- Job: a curved cover over the upper outer corner of a toy gun pod, for looks.
- Axes: u rearward from the pod's face, v outward from its middle, w up.
- It hangs on two bars along u: a 4.7 mm axle at v 4, w 32, and a snap pin for a 4.9 mm hole (counterbores 6.2 x 0.8 mm) at v 28, w 0.
- At both bars, only u 48 to 56 is free. In front of and behind that, a sleeve and a bush of 3.7 mm radius surround the axle; behind it, a hub of the same radius continues the pin.
- Under the cover the pod reaches v 19.7, and w 27.7 near its middle. Beside the pin, between w -3.7 and 3.7, a flat bar along u reaches v 23.9.
- It fits either side of the pod.
- It may be used to lift the toy, 5.4 N.
- 200,000 a year; children handle it, so no sharp edges.

The cover must span the corner but may touch the bars only within 8 mm. A shell 23.8 mm long therefore carries two tabs, each 7.8 mm thick with a 4.9 mm hole. The skin starts at v 8.5, clear of the sleeve round the axle, and stops at w 3.6, just clear of the hub.

Everything is symmetrical about u 52, so one tool serves both sides.

The skin is 1.3 mm thick with rims 3 mm deep. These stiffen it and look like thick plate, while the inside stays well clear of the pod. Only the tabs, with round ends 7.7 mm across, come near: the upper one stays 0.45 mm above the pod's highest point, and the lower one passes the flat bar by 0.25 mm. The shoulder is rounded to 3 mm. Square edges would miss the need for no sharp edges, above all where fingers reach under the rims to lift the toy. The cover's long edges are therefore rounded to 0.5 mm, and those round its ends to 0.3 mm. The small edges round the tabs, their notches and the hollow are square in the program; a note on the drawing has the toolmaker round them to 0.3 mm in the mould.

The mould opens at 45 degrees, between top and side, so both faces slope well away from its pull. The pocket and tabs follow that direction, and the end faces have 0.6 degrees of draft. Slides form the tabs' holes. ABS, injection moulded, gives a stiff shell with a good surface.

The part in CadQuery (millimetres):

```python
"""Pod armour. Drawn in the pod's v and w; z runs along the pod, and z = 0 lies at u 52. Its pocket and tabs lie along the mould's slanted pull."""

import math
import cadquery as cq

U = 8  # the toy's hole pitch; here it only sizes cutting blocks
THICK = 7.8  # a tab, along its hole
HOLE, HOLE_LAND = 4.9, 2.4  # a tab's pin hole; it is straight this far to each side of its middle
CBORE, CBORE_DEEP = 6.2, 0.8
DRAFT = 0.8
EYE = 7.7  # a boss round a pin hole that stands free
BARREL_V = 4
BARREL_W = 32
ARMOUR_V = 28
ARMOUR_LONG, ARMOUR_WALL, ARMOUR_RIM, ARMOUR_SHOULDER = 23.8, 1.3, 3, 3
ARMOUR_CORNER, ARMOUR_EDGE = 0.5, 0.3  # radii of the long edges, and of those round the ends; the drawing asks for the latter round tabs, notches and hollow too
ARMOUR_PULL, ARMOUR_DRAFT, ARMOUR_POCKET, ARMOUR_TAB = 45, 0.6, 28, 6.5  # the mould's pull and draft in degrees; the pocket's width across it, a tab's length along it
ARMOUR_EYES = [(BARREL_V, BARREL_W), (ARMOUR_V, 0)]
ARMOUR_NOTCHES = [[(BARREL_V, BARREL_W + EYE / 2), (13.5, 34.3), (17.5, 37.3), (BARREL_V, 40)], [(ARMOUR_V + EYE / 2, 0), (36, 0), (34, 9.2), (31, 5.2)]]
ARMOUR_TOP, ARMOUR_SIDE = [(8.5, 35.9), (23.2, 34.6)], [(28.8, 21), (32.2, 3.6)]  # v, w of its outside


def polar(length, angle):
    return length * math.cos(math.radians(angle)), length * math.sin(math.radians(angle))


def lean(high):
    """By how much a drafted wall leans over that height."""
    return abs(high) * math.tan(math.radians(DRAFT))


def pin_hole(deep=THICK):
    """A pin hole with both counterbores, about the origin along z: a straight land in the middle, and draft beyond it."""
    half, floor = deep / 2, deep / 2 - CBORE_DEEP
    upper = [(HOLE / 2, HOLE_LAND), (HOLE / 2 + 2 * lean(floor - HOLE_LAND), floor), (CBORE / 2 - 3 * lean(CBORE_DEEP), floor),
             (CBORE / 2, half), (CBORE / 2, half + CBORE_DEEP), (0, half + CBORE_DEEP)]
    lower = [(x, -z) for x, z in reversed(upper)]
    return cq.Workplane("XZ").polyline(upper + lower).close().revolve(360, (0, 0, 0), (0, 1, 0))


def armour_section(deep):
    """The armour's outside, and what lies to this depth under it."""
    (av, aw), (bv, bw) = ARMOUR_TOP
    (cv, cw), (dv, dw) = ARMOUR_SIDE
    outline = (
        cq.Workplane()
        .moveTo(bv, bw)
        .lineTo(av, aw)
        .lineTo(av, aw - deep)
        .lineTo(bv - 0.7 * deep, bw - deep)
        .threePointArc((cv - deep, cw), (dv - deep, dw))
        .lineTo(dv, dw)
        .threePointArc((cv, cw), (bv, bw))
        .close()
    )

    def from_shoulder(vertex):
        return (vertex.Center() - cq.Vector(bv, bw, 0)).Length

    face = cq.Face.makeFromWires(outline.val())
    face = face.fillet2D(ARMOUR_CORNER, sorted(face.Vertices(), key=from_shoulder)[1:])
    face = face.fillet2D(ARMOUR_SHOULDER, [min(face.Vertices(), key=from_shoulder)])
    return cq.Workplane().add(face.outerWire()).toPending()


r, pull = EYE / 2, cq.Vector(*polar(1, ARMOUR_PULL), 0)
crown = polar(r, ARMOUR_PULL)[1]
outside = cq.Plane(origin=pull * (cq.Vector(*ARMOUR_TOP[1], 0).dot(pull) + 1), xDir=(0, 0, 1), normal=pull * -1)

part = armour_section(ARMOUR_RIM).extrude(ARMOUR_LONG / 2)
# draft on the ends
part = part.intersect(cq.Workplane(outside).rect(ARMOUR_LONG, 8 * U).extrude(3 * U, taper=ARMOUR_DRAFT))
part = part.faces(">Z").edges().fillet(ARMOUR_EDGE)  # no sharp edge round the end

# hollow between the rims
hollow_long = ARMOUR_LONG - 2 * ARMOUR_WALL
spread = 2 * 3 * U * math.tan(math.radians(ARMOUR_DRAFT))
hollow = (
    cq.Workplane(outside)
    .center(0, -1)
    .rect(hollow_long, ARMOUR_POCKET)
    .workplane(offset=3 * U)
    .rect(hollow_long + spread, ARMOUR_POCKET + spread)
    .loft()
    .cut(armour_section(ARMOUR_WALL).extrude(2 * ARMOUR_LONG).translate((0, 0, -ARMOUR_LONG)))
    .intersect(armour_section(2 * ARMOUR_RIM).extrude(2 * ARMOUR_LONG).translate((0, 0, -ARMOUR_LONG)))
)
part = part.cut(hollow)

# tabs
for eye, way in zip(ARMOUR_EYES, (1, -1)):
    tab = (
        cq.Workplane(cq.Plane(origin=(*eye, 0), xDir=pull, normal=(0, 0, 1)))
        .moveTo(0, -way * r)
        .lineTo(ARMOUR_TAB, -way * (r + 2 * lean(ARMOUR_TAB)))
        .lineTo(ARMOUR_TAB, way * crown)
        .lineTo(crown, way * crown)
        .threePointArc((-r, 0), (0, -way * r))
        .close()
        .extrude(THICK / 2)
    )
    part = part.union(tab)

# each lies in a notch of the skin
for notch in ARMOUR_NOTCHES:
    part = part.cut(cq.Workplane().polyline(notch).close().extrude(THICK / 2))

part = part.mirror("XY", union=True)
for eye in ARMOUR_EYES:
    part = part.cut(pin_hole().translate((*eye, 0)))

result = part
```
